- On a robot's wrist, a thick hose with the gripper's air and signal lines is held in a rubber grommet. This part holds the grommet.
- It sits on the round end of a steel bracket: a disc of 80 mm, 8 mm thick, with a 62 mm hole. The disc's face and centre are the datum.
- Grommet: slit rubber, 68.8 mm outside, 55.5 mm bore, 40 mm long, standing on that face, concentric with the hole.
- Springs draw the hose back with up to about 130 N, out of the grommet's free end, away from the disc, and from changing directions as the wrist turns.
- The hose must be replaceable without removing the bracket.
- 400 are needed a year, for indoor use.

The slit grommet must be squeezed along its whole length, or the hose would work it open as the wrist turns. The ring is therefore as long as the grommet, 40 mm, with a bore of 68 mm: 0.8 mm of squeeze closes the slit on the hose.

It is sawn from S235 precision tube with a bore of 68 ±0.35 mm, and deburred; nothing else needs machining. Common tube won't do: its bore can be over 1 mm too wide, and the grommet would sit loose. The outside is 80 mm, flush with the bracket's disc, so one weld runs round the common edge. The weld heats the 6 mm wall right through and may draw the bore in slightly next to the disc, which the rubber takes up.

The disc's 62 mm hole leaves a 3 mm step inside, against which the grommet rests. The step can't hold it against the springs, which pull toward the open end; the squeeze alone does that. 0.4 mm on the rubber's 6.65 mm wall is 6%, which at a modulus of about 3.5 N/mm² presses with 0.2 N/mm². On 8,500 mm² of bore, with a friction of 0.3, that holds about 500 N against 130 N, and nearly twice the pull even if the rubber loses half its pressure with age. In the widest bore, 68.35 mm, 0.45 mm of squeeze is left, which holds about 300 N, or 150 N with age. To change the hose, isopropyl alcohol is run in round the grommet to break this grip, and the grommet is drawn out of the open end together with the hose. The alcohol dries off, so the new one grips again. Ring and bracket are zinc plated together after welding.

The part in build123d (millimetres):

```python
"""Hose ring."""

from build123d import *

X, Y, Z, O = Vector(1, 0, 0), Vector(0, 1, 0), Vector(0, 0, 1), Vector(0, 0, 0)
V = Vector


def across(axis, at=O):
    """The plane square to an axis."""
    return Plane(V(at), x_dir=Y if abs(axis.X) > 0.9 else X - axis * axis.X, z_dir=axis)


HOSE_RING = (68, 80, 40)


def turn(profile, axis=Z, at=O, mode=Mode.ADD):
    """Revolves (radius, height) points about an axis."""
    plane = across(axis, at)
    outline = Wire.make_polygon([plane.from_local_coords((r, 0, h)) for r, h in profile])
    return revolve(Face(outline), Axis(at, axis), mode=mode)


def make_ring(bore, outside, width):
    """A plain ring, standing on z = 0."""
    with BuildPart() as part:
        turn([(bore / 2, 0), (outside / 2, 0), (outside / 2, width), (bore / 2, width)])
    return part.part


result = make_ring(*HOSE_RING)
```
